The feed of a hand dispenser comes from this rack: a pawl pushes it toward the nozzle in steps of 0.5 mm over 50 mm, with up to 33 N, and slips back over it. Lengths count from its lower screw toward the button, heights from its seat on the carriage toward the pawl. Screws of 2.2 mm join it to the carriage at 0, driven from the far side, and to a slider at 70, driven from the pawl's side. The first driving flank belongs at 7.3, tooth crests at height 1.5. Beyond 72 a drum's flange passes at height 0.85, so the upper screw's head, 1.8 mm high, must lie low. The cover guides the rack between ribs 7.5 mm apart and on rails at height −3.0. An opened lever is to stop against its end at −6.2. When less than a dose is left, the pawl, wider than the rack, must drop behind the last tooth onto fixed teeth of the cover on both sides, whose crests lie at height 0.7. Use is at 4 to 40 °C in damp laboratories; 20,000 a year.

Any change in pitch changes the dose by the same share, so a material that swells in damp is out. PPS with 40 % glass takes up almost no water and is stiff. It is gated at one end so that the fibres lie along the bar.

The bar is 79.7 mm long, 7.2 mm wide and 2.9 mm thick, which leaves 0.15 mm of play at each guide rib and 0.1 mm at the rails. Its lower end reaches back to −6.2 as the lever's stop.

The teeth stand on a ridge 5 mm wide: 101 of them, 0.3 mm deep, from 7.3 to 57.3. Steep flanks face the button and take the push; slopes of about 35 degrees let the pawl slip back. At 33 N a flank sees 33 / (5 × 0.3) = 22 MPa. All teeth open along the pull, so no slide touches them.

The upper screw's head sits in a 4.6 mm counterbore, 1.1 mm deep, and passes under the drum's flange.

CAD program (FreeCAD, mm):

```python
"""Rack. X counts from its lower screw toward the button, Z toward the pawl from the handle's axis, 11.6 above the seat."""

import math
import FreeCAD as App
import Part
from FreeCAD import Vector

FINE_DRAFT = 0.6
STROKE = 50
PITCH = 0.5
CLEAR_D = 2.4
HEAD_BORE = 4.6
SOCKET_X = 19 + STROKE
RACK_X, RACK_W, RACK_TOP, RACK_BOTTOM = 88, 7.2, -11.6, -14.5
TOOTH_X, TOOTH_Z, TOOTH_DEPTH, TOOTH_LAND, TOOTH_W = 95.3, -10.1, 0.3, 0.07, 5
SLIDER_X = 158
SLIDER_SEAT = -12.7
LEVER_X = 5.8
LEVER_OPEN = 58
KEEL_X = (-10.6, -4)
KEEL_Z = -10.8


def wall(x, y, z, draft=FINE_DRAFT):
    """A block between the limits x and y at height z[0], which widens by the draft on its way to z[1]."""
    grow = abs(z[1] - z[0]) * math.tan(math.radians(draft))
    outlines = []
    for at, g in zip(z, (0, grow)):
        x0, x1, y0, y1 = min(x) - g, max(x) + g, min(y) - g, max(y) + g
        outlines.append(Part.makePolygon([Vector(x0, y0, at), Vector(x1, y0, at), Vector(x1, y1, at),
                                          Vector(x0, y1, at), Vector(x0, y0, at)]))
    return Part.makeLoft(outlines, True, True)


def post(x, y, z, d, draft=FINE_DRAFT):
    """A round post or hole of diameter d at height z[0], which widens by the draft on its way to z[1]."""
    high = z[1] - z[0]
    return Part.makeCone(d / 2, d / 2 + abs(high) * math.tan(math.radians(draft)), abs(high),
                         Vector(x, y, z[0]), Vector(0, 0, high))


def saw_teeth(first, count, crest, base):
    """The outline of a row of teeth whose steep flanks face the button."""
    flanks, root = [first + k * PITCH for k in range(count)], crest - TOOTH_DEPTH
    points = [p for x in flanks for p in ((x - PITCH, root), (x - TOOTH_LAND, crest), (x, crest))]
    return [(first - PITCH, base), (flanks[-1], base), *points[::-1]]


# Its end stops the open lever. Behind the last tooth the pawl falls through to the cover's fixed teeth
slider = SLIDER_X - RACK_X
keel = App.Rotation(Vector(0, 0, 1), LEVER_OPEN).multVec(Vector(KEEL_X[1], KEEL_Z, 0))
rack = wall((SOCKET_X + LEVER_X + keel.x - RACK_X, slider + 3.5), (-RACK_W / 2, RACK_W / 2), (RACK_BOTTOM, RACK_TOP),
            -FINE_DRAFT)

outline = [Vector(x, -TOOTH_W / 2, z)
           for x, z in saw_teeth(TOOTH_X - RACK_X, round(STROKE / PITCH) + 1, TOOTH_Z, RACK_TOP)]
teeth = Part.Face(Part.makePolygon(outline + outline[:1])).extrude(Vector(0, TOOTH_W, 0))
rack = rack.fuse(teeth).removeSplitter()

for x in (0, slider):
    rack = rack.cut(Part.makeCylinder(CLEAR_D / 2, RACK_TOP - RACK_BOTTOM + 2, Vector(x, 0, RACK_BOTTOM - 1)))
rack = rack.cut(post(slider, 0, (SLIDER_SEAT, TOOTH_Z), HEAD_BORE))

result = rack
Part.show(result)
```
